Base plate of a floor cleaning robot, splashed from below; 2,000 a year. Origin at the robot's centre, x right, y rearward, mm; top face 103 above the floor.

- Wheel clamps: M6 at (±152±11, 156±15). Tyres Ø140, x 177–217, 150 N each.
- Castor: M6 at (±24, −106±24), 470 N.
- Posts, M6: (±140,−80), (±152,78), (0,−136).
- Lift: Ø12 rods (±62,−24), bushes M4 ±11.3; bracket M4 (±15,−68).
- Brush motors: Ø12 collars (±180,−210); three M3 on Ø31 about (±180,−203).
- Boards 110×80 drop out at (±96,−144); trays M4 ±40/±49, hoods M4 ±20/±60.5.
- Fan (70,116): M4 on Ø148 at 90°, 195°, 320°; exhausts downward.
- Driver M4 (−58±32, 152±66); pump M4 (165±30, −5±25); anti-tip legs M4 (±178, −74±11).
- Drop sensors, M3 ±14: (±58,−226), (±222,−60), (±150,222).
- Hoses: Ø35 (0,61), Ø12 fitting (105,−4). Wheel cables (±116,190).
- A motor slides out leftward from x −106, y −33 to 9; its plate, beyond x −216, spans y −45 to 20. Its socket, x −111 to −97, y −34 to −12, and a lock knob, Ø20 at (−195,33), stay behind; both pass up through the base plate's level and rise 25 with the lift.
- Door pivot M5 (−240,−130). The door opens 90° outward: its front end, 23 ahead of the pivot, swings inward, and its inner face, 7.6 outside the pivot, stops on the base plate's edge. Rocker switch, body 19×13, facing left at (−232,−95), 21 above the top face.
- Skirt's inner face, 247 out, takes knocks front and rear.

Nearly everything here is a hole or an opening in one plane, so I laser cut 3 mm S355, bend it and zinc plate it. No press tool is needed at 2,000 a year.

The wheel load sets the thickness. It acts 65 mm outboard of the clamp's inner edge: 150 N × 65 mm = 9.8 N m. Over the clamp's 44 mm width the section modulus is 66 mm³, so the stress is 148 MPa against a yield of 355.

M3 and M4 threads are tapped in the sheet. The wheel and castor bolts get 8.7 mm holes for clinched M6 nuts, since 3 mm holds only three M6 threads.

The left side is cut away to x −92 between y −37 and 13, so the motor slides out and its socket clears the sheet by 3 mm. Two 114 × 84 mm windows let the boards drop. Lips 280 mm long, bent up by 28 mm overall at front and rear, stand about 2 mm behind the skirt and back it against knocks. A bent tab carries the switch.

CAD program (CadQuery, mm):

```python
"""Chassis."""

import math
import cadquery as cq

SIDES = (-1, 1)
WALL = 3
CLEAR = {3: 3.4, 4: 4.5, 5: 5.5, 6: 6.6, 8: 9}  # clearance holes by thread
CLINCH = {3: 4.2, 4: 5.4, 6: 8.7}  # holes of the self-clinching standoffs and nuts
SKIRT_Z0 = 55
SKIRT_ROWS = [(SKIRT_Z0, 251.5, 90), (190, 249.1, 87.6)]  # height, half width, corner radius
DOOR_PIVOT = (-240, -130)
VALVE_X = 155
BRUSH_X = 180
BRUSH_Y = -210
BRUSH_MOTOR_HOLES = [(15.5 * math.cos(math.radians(a)), 15.5 * math.sin(math.radians(a)) - 7) for a in (30, 150, 270)]
CHASSIS_Z0, CHASSIS_Z1, CHASSIS_HALF, CHASSIS_LIP = 100, 103, 245, 128
LOW_POSTS = [(s * x, y) for x, y in ((140, -80), (152, 78)) for s in SIDES] + [(0, -136)]
WHEEL_X = 177
AXLE_Y = 156
CLAMP_X = 152
CLAMP_BOLTS = [(a, b) for a in (-11, 11) for b in (-15, 15)]
CASTOR_Y = -106
CASTOR_BOLTS = [(s * 24, CASTOR_Y + t * 24) for s in SIDES for t in SIDES]
GUARD_X = 156
GUARD_Y = -74
GUARD_FOOT = (22, 11)
DROP_SENSORS, DROP_HOLES = [(s * x, y) for x, y in ((58, -226), (222, -60), (150, 222)) for s in SIDES], 14  # ahead of the castor, ahead of and behind each wheel
SWITCH_AT = (-232, -95, 124)
GALLERY_Y = -4
SPRAY_X = 105
SUCTION_Y = 61
LIFT_Y = -24
ROD_X = 62
BUSH_HOLES = 11.3
LIFT_FEET = [(s * 15, -68) for s in SIDES]
FAN_AT = (70, 116)
FAN_EAR_ANGLES = (90, 195, 320)
FAN_EARS = [(FAN_AT[0] + 74 * math.cos(math.radians(a)), FAN_AT[1] + 74 * math.sin(math.radians(a))) for a in FAN_EAR_ANGLES]
BOARD_BAY = (57, 42)
BOARD_TRAY_HOLES = (40, 49)
HOOD_EARS = (20, 60.5)
POWER_AT = (-96, -144)
CONTROLLER_AT = (96, -144)
DRIVER_AT = (-58, 152)
PUMP_AT = (VALVE_X + 10, -5)
DRIVER_HOLES = (32, 66)
PUMP_HOLES = (30, 25)
WHEEL_WAY = (116, 190)
WHEEL_WAY_D = 20


def folded(plane, origin, height, foot, t, width):
    """An upright sheet t thick with a foot, bent at an inside radius of t, centred on its width."""
    return (
        cq.Workplane(plane, origin=origin)
        .moveTo(0, height)
        .lineTo(0, 2 * t)
        .tangentArcPoint((2 * t, 0), relative=False)
        .lineTo(foot, 0)
        .lineTo(foot, t)
        .lineTo(2 * t, t)
        .tangentArcPoint((t, 2 * t), relative=False)
        .lineTo(t, height)
        .close()
        .extrude(width / 2, both=True)
    )


def around(centre, radius, angles):
    return [(centre[0] + radius * math.cos(math.radians(a)), centre[1] + radius * math.sin(math.radians(a))) for a in angles]


def grid(centre, a, b):
    """Two or four spots at +-a and +-b from a centre."""
    return [(centre[0] + u, centre[1] + v) for u in sorted({-a, a}) for v in sorted({-b, b})]


def skirt_half(z):
    (z0, a, _), (z1, b, _) = SKIRT_ROWS
    return a + (b - a) * (z - z0) / (z1 - z0)


BRUSH_SCREWS = [(s * BRUSH_X + x, BRUSH_Y - y) for s in SIDES for x, y in BRUSH_MOTOR_HOLES]
AXLE_BOLTS = [(s * CLAMP_X + x, AXLE_Y + y) for s in SIDES for x, y in CLAMP_BOLTS]
BUSH_SCREWS = [p for s in SIDES for p in grid((s * ROD_X, LIFT_Y), BUSH_HOLES, BUSH_HOLES)]
DROP_SCREWS = [p for at in DROP_SENSORS for p in grid(at, DROP_HOLES, 0)]
UNIT_SCREWS = grid(DRIVER_AT, *DRIVER_HOLES) + grid(PUMP_AT, *PUMP_HOLES)
BOARD_TRAY_SCREWS = grid(POWER_AT, *BOARD_TRAY_HOLES) + grid(CONTROLLER_AT, *BOARD_TRAY_HOLES)
GUARD_SCREWS = [p for s in SIDES for p in grid((s * (GUARD_X + GUARD_FOOT[0]), GUARD_Y), 0, GUARD_FOOT[1])]
HOOD_SCREWS = grid(POWER_AT, *HOOD_EARS) + grid(CONTROLLER_AT, *HOOD_EARS)
CHASSIS_TAPS = {3: DROP_SCREWS, 4: BUSH_SCREWS + LIFT_FEET + FAN_EARS + UNIT_SCREWS + BOARD_TRAY_SCREWS + GUARD_SCREWS + HOOD_SCREWS}
CHASSIS_CLINCHED = {CLINCH[6]: AXLE_BOLTS + CASTOR_BOLTS}
CHASSIS_HOLES = [(CLEAR[3], BRUSH_SCREWS), (5.1, [DOOR_PIVOT]), (CLEAR[6], LOW_POSTS), (12.3, grid((0, BRUSH_Y), BRUSH_X, 0)), (14, grid((0, LIFT_Y), ROD_X, 0)),
                 (43, [(0, SUCTION_Y)]), (20, [(SPRAY_X, GALLERY_Y)]), (WHEEL_WAY_D, grid((0, WHEEL_WAY[1]), WHEEL_WAY[0], 0)), (8, DROP_SENSORS), (12, around(FAN_AT, 49, [45 * k + 22.5 for k in range(8)]))]

h, t, (px, py), (sx, sy, sz) = CHASSIS_HALF, CHASSIS_Z1 - CHASSIS_Z0, DOOR_PIVOT, SWITCH_AT
bay, door_stop, r = WHEEL_X - 5, py - (skirt_half(CHASSIS_Z1) - WALL + px), 83
plan = [(-h, -h, r), (h, -h, r), (h, 50, 5), (bay, 50, 5), (bay, h, 8), (-bay, h, 8), (-bay, 13, 5), (-92, 13, 5), (-92, -37, 5), (-bay, -37, 3), (-bay, -46, 3), (-h, -46, 5),
        (-h, door_stop, 5), (px + 29, door_stop, 3), (px + 29, -160, 3), (-h, -160, 1.5)]

base = cq.Workplane("XY", origin=(0, 0, CHASSIS_Z0))
chassis = base.polyline([(x, y) for x, y, _ in plan]).close().extrude(t)
for x, y, radius in plan:
    chassis = chassis.edges(cq.selectors.NearestToPointSelector((x, y, CHASSIS_Z0 + t / 2))).fillet(radius)

# front and rear lips back the skirt against knocks
relief = cq.Workplane("XY").box(286, 14, t, centered=(True, False, False)).translate((0, -h - 5, CHASSIS_Z0))
lip = folded("YZ", (0, -h, CHASSIS_Z0), CHASSIS_LIP - CHASSIS_Z0, 12, t, 280)
for turn in (0, 180):
    chassis = chassis.cut(relief.rotate((0, 0, 0), (0, 0, 1), turn))
    chassis = chassis.union(lip.rotate((0, 0, 0), (0, 0, 1), turn))

# tab for the main switch
chassis = chassis.cut(
    cq.Workplane("XY").box(sx + 9 + h + 5, 46, t, centered=(False, True, False)).translate((-h - 5, sy, CHASSIS_Z0))
)
chassis = chassis.union(folded("XZ", (sx, sy, CHASSIS_Z0), sz + 16 - CHASSIS_Z0, 12, t, 40))
chassis = chassis.cut(cq.Workplane("XY").box(t, 19.2, 13).translate((sx + t / 2, sy, sz)))

# the boards drop out here
chassis = chassis.cut(
    base.pushPoints([POWER_AT, CONTROLLER_AT])
    .box(2 * BOARD_BAY[0], 2 * BOARD_BAY[1], t, centered=(True, True, False))
    .edges("|Z")
    .fillet(3)
)

for d, spots in [*CHASSIS_HOLES, *CHASSIS_TAPS.items(), *CHASSIS_CLINCHED.items()]:
    chassis = chassis.cut(base.pushPoints(spots).circle(d / 2).extrude(t))

result = chassis
```
